- Stops hot gas at the rear edge of a service hatch on a firefighting robot. A gasketed panel further in keeps the water out.
- Datum: the hatch's rear upper edge; s is measured from there up its sloping skin.
- The seal is carried by the underside of the hatch.
- It closes on a sheet-metal sill that reaches from s 12.5 to s 42.5. Beyond that is the opening.
- With the hatch shut, the gap between its underside and the sill grows from 7.0 mm at s 22 to 7.6 mm at s 40.
- Side seals stand at 172 mm left and right of the middle; the ends must meet them.
- A single quarter-turn lock in the middle pulls the hatch down by hand.
- Up to 1000 °C outside.
- Quantity: 60 a year.

The gap is not even, so the seal has to be soft enough to take up the difference and still close with one hand-turned lock. Ceramic-fibre felt does that and stands the heat; rubber would not.

The strip is 8 mm thick. It is squeezed by 1.0 mm at its narrow side and 0.4 mm at the wide one, so it touches over its full width without holding the hatch open.

It is 18 mm wide, from s 22 to s 40. That leaves 9.5 mm of sill behind it and 2.5 mm before the opening, so a strip cemented on slightly askew still lands on metal. At 344 mm long it just meets both side seals.

A plain rectangle is cut flat from felt, with no tool of its own.

The model, in build123d:

```python
"""Hatch rear seal."""

from build123d import *

CUT = Mode.SUBTRACT


def outline(points, radius=0):
    """A face with these corners."""
    area = sum(a[0] * b[1] - b[0] * a[1] for a, b in zip(points, [*points[1:], points[0]]))
    with BuildSketch(mode=Mode.PRIVATE) as sketch:
        Polygon(*(points if area > 0 else points[::-1]), align=None)
        if radius:
            fillet(sketch.vertices(), radius)
    return sketch.sketch


def window(x0, x1, y0, y1, radius=0):
    return outline([(x0, y0), (x1, y0), (x1, y1), (x0, y1)], radius)


MANHOLE_X = 165


def plate(shape, thickness, *holes):
    """A flat piece; holes are (diameter, places)."""
    with BuildPart() as piece:
        with BuildSketch():
            add(shape)
            for diameter, places in holes:
                with Locations(*places):
                    Circle(diameter / 2, mode=CUT)
        extrude(amount=thickness)
    return piece.part


HATCH_SEAL_X = MANHOLE_X + 7
SILL_SEAL_T = 8

result = plate(window(-HATCH_SEAL_X, HATCH_SEAL_X, 22, 40), SILL_SEAL_T)
```
